- The middle layer of a clip-closing head, between two 7.5 mm side plates. It guides the rear leg of each clip on its way down.
- Datum: punch axis y = 0, bench z = 0; y grows to the rear.
- Clips: 14 mm wide, 3 mm thick. They enter sideways through a window 14.8 mm wide, with leg tips at z = 171.7, and are closed at z = 118. Punch and gate are 3.1 mm thick. The clips close on a die 22 mm wide, centred on the axis, which passes through all three layers from z = 100 up to the closing height. The 20 mm punch rod comes down the axis as far as z = 206.
- The gate forms the front wall at y = -7.2. It pivots at (-35, 60) on a hub of 18 mm radius and must stop after 55°, where its edge slopes 22° up to the front, tangent to the hub's underside.
- Spent clips fall to an opening at y = -12 to 11.4, z = 37 to 67.
- Side plates reach from z = 10 to 290 and back to y = 100. A cylinder seats on their top and must touch only them.
- 6 mm dowels at (28, 244) and (70, 48). Bolts pass at: M12 (42, 70); M10 (24, 275); M8 (-19, 22.5), (57, 22.5); M6 (89, 65), (89, 125), (89, 185); M5 (28, 190), (28, 88).
- 150 a year, washed daily.

Thickness and one edge matter most here. The plate is laser-cut from 4 mm 304 and ground to 3.2 mm, which gives the clip 0.2 mm and the punch and gate 0.1 mm.

The guiding edge is ground at y = 7.2, so the closed channel is 14.4 mm wide. Where clips enter, the edge steps back to 7.7 mm. That is wider than the window, so an off-centre clip doesn't catch. Just below the leg tips a 6 mm ramp leads back to 7.2. Above z = 205 the edge stands back to y = 12, which leaves 2 mm behind the punch rod and 1 mm under it.

Below the closing point the edge drops away to y = 11.4. That clears the die by 0.4 mm and, under the die, makes the back of a chute down to z = 38. A 19 mm radius clears the gate's hub. In front of it the plate's edge slopes 22°, and the open gate lies on it.

The top ends at 289.5 mm, 0.5 mm under the side plates, so the cylinder can't rest on it. The dowel holes are reamed to 6.1 mm in one set-up.

CAD program (CadQuery, mm):

```python
"""Channel plate.

x here is the brief's y, and y here is the brief's z (height).
z = 0 is the left face, on the side where the clips enter; the thickness grows to the right.
"""

from math import asin, atan2, cos, degrees, hypot, radians, sin, tan
import cadquery as cq

CLEAR = {4: 4.5, 5: 5.5, 6: 6.6, 8: 9, 10: 11, 12: 13.5}
LEAD = 0.5  # lead-in chamfer
BASE_T = 10
BASE_FRONT = -62
PULL_Z = 70
GUIDE_Y = 42
CAR_T = 30
CAR_Z = PULL_Z - CAR_T / 2
CAR_TOP = CAR_Z + CAR_T
CLAMP_Z = 33
WORK_Z = CAR_TOP + CLAMP_Z  # height at which the clips are closed
CHANNEL_T = 3.2
HEAD_BACK, HEAD_SHOULDER, HEAD_NECK, HEAD_TOP = 100, 200, 256, 290
WINDOW_W, WINDOW_Z = 24, 205
CHANNEL_W = 14.4
ENTRY_W = 15.4
ENTRY_RAMP = 6
STACK_DOWELS, CHANNEL_SCREWS = [(28, 244), (70, 48)], [(28, 190), (28, 88)]
DOWEL_BORE = 6.1
BAR_H = 25
BAR_Y = 19
BAR_BOLTS = 38
DIE_W = 22
DIE_PLAY = 0.1
CHUTE_FRONT = -12
CHUTE_BACK = DIE_W / 2 + 0.4
CHUTE_Z = 38
PIVOT = (-35, 60)
GATE_HUB = 18
GATE_TOP = 171
GATE_OPEN = 55
HANDLE = (-64, 182)
HANDLE_BOSS = 16.5
BOX_W = 95
SADDLE_H = 30
CROSS_BOLT_Y = 24
CROSS_BOLT_D = 10
CONTROL_Z = HEAD_TOP - SADDLE_H / 2
PANEL_SCREWS = [(89, z) for z in (65, 125, 185)]


def polar(centre, length, angle):
    return (centre[0] + length * cos(radians(angle)), centre[1] + length * sin(radians(angle)))


def round_corners(body, points, thickness):
    for x, y, radius in [p for p in points if len(p) == 3]:
        body = body.edges(cq.selectors.NearestToPointSelector((x, y, thickness / 2))).fillet(radius)
    return body


def outline(points, thickness):
    """A plate through corners (x, y) or (x, y, radius)."""
    body = cq.Workplane("XY").polyline([p[:2] for p in points]).close().extrude(thickness)
    return round_corners(body, points, thickness)


HEAD_REAR_EDGE = [(BASE_FRONT, BASE_T), (HEAD_BACK, BASE_T), (HEAD_BACK, HEAD_SHOULDER, 20), (BOX_W / 2, HEAD_NECK, 5)]
CHANNEL_TOP = HEAD_TOP - 0.5  # the cap seats on the side plates alone
GATE_EDGE = degrees(atan2(HANDLE[1] - PIVOT[1], HANDLE[0] - PIVOT[0]) - asin((GATE_HUB - HANDLE_BOSS) / hypot(HANDLE[0] - PIVOT[0], HANDLE[1] - PIVOT[1])))
CLAMPING_BOLTS = [(BAR_Y + y, BASE_T + BAR_H / 2) for y in (-BAR_BOLTS, BAR_BOLTS)]
CHANNEL_BOLT = (CROSS_BOLT_Y, CONTROL_Z)
NOTCH_TOP = WORK_Z + DIE_PLAY

c, entry = CHANNEL_W / 2, ENTRY_W / 2
heel = polar(PIVOT, GATE_HUB, GATE_EDGE + GATE_OPEN + 90)  # the open gate lies on the ramp from here
ramp = (BASE_FRONT, heel[1] + (BASE_FRONT - heel[0]) * tan(radians(GATE_EDGE + GATE_OPEN)))
channel = [(entry + 1, WINDOW_Z), (entry, WINDOW_Z - 2), (entry, GATE_TOP), (c, GATE_TOP - ENTRY_RAMP), (c, NOTCH_TOP + 0.3)]
chute = [(CHUTE_BACK, NOTCH_TOP + 0.3), (CHUTE_BACK, CHUTE_Z, 3), (CHUTE_FRONT, CHUTE_Z), PIVOT]

plate = outline(
    HEAD_REAR_EDGE
    + [(BOX_W / 2, CHANNEL_TOP), (WINDOW_W / 2, CHANNEL_TOP), (WINDOW_W / 2, WINDOW_Z), *channel, *chute, heel, ramp],
    CHANNEL_T,
)
plate = (
    plate.faces(">Z").workplane(origin=(0, 0, 0))
    .pushPoints([PIVOT]).hole(2 * (GATE_HUB + 1))
    .pushPoints([(GUIDE_Y, PULL_Z)]).hole(CLEAR[12])
    .pushPoints(CLAMPING_BOLTS).hole(CLEAR[8])
    .pushPoints([CHANNEL_BOLT]).hole(CLEAR[CROSS_BOLT_D])
    .pushPoints(STACK_DOWELS).hole(DOWEL_BORE)
    .pushPoints(PANEL_SCREWS).hole(CLEAR[6])
    .pushPoints(CHANNEL_SCREWS).hole(CLEAR[5])
)

# lead-in of the dowel bores, on the left face
plate = (
    plate.faces("<Z").edges("%CIRCLE")
    .filter(lambda e: abs(e.radius() - DOWEL_BORE / 2) < 0.01)
    .chamfer(LEAD)
)

result = plate
```
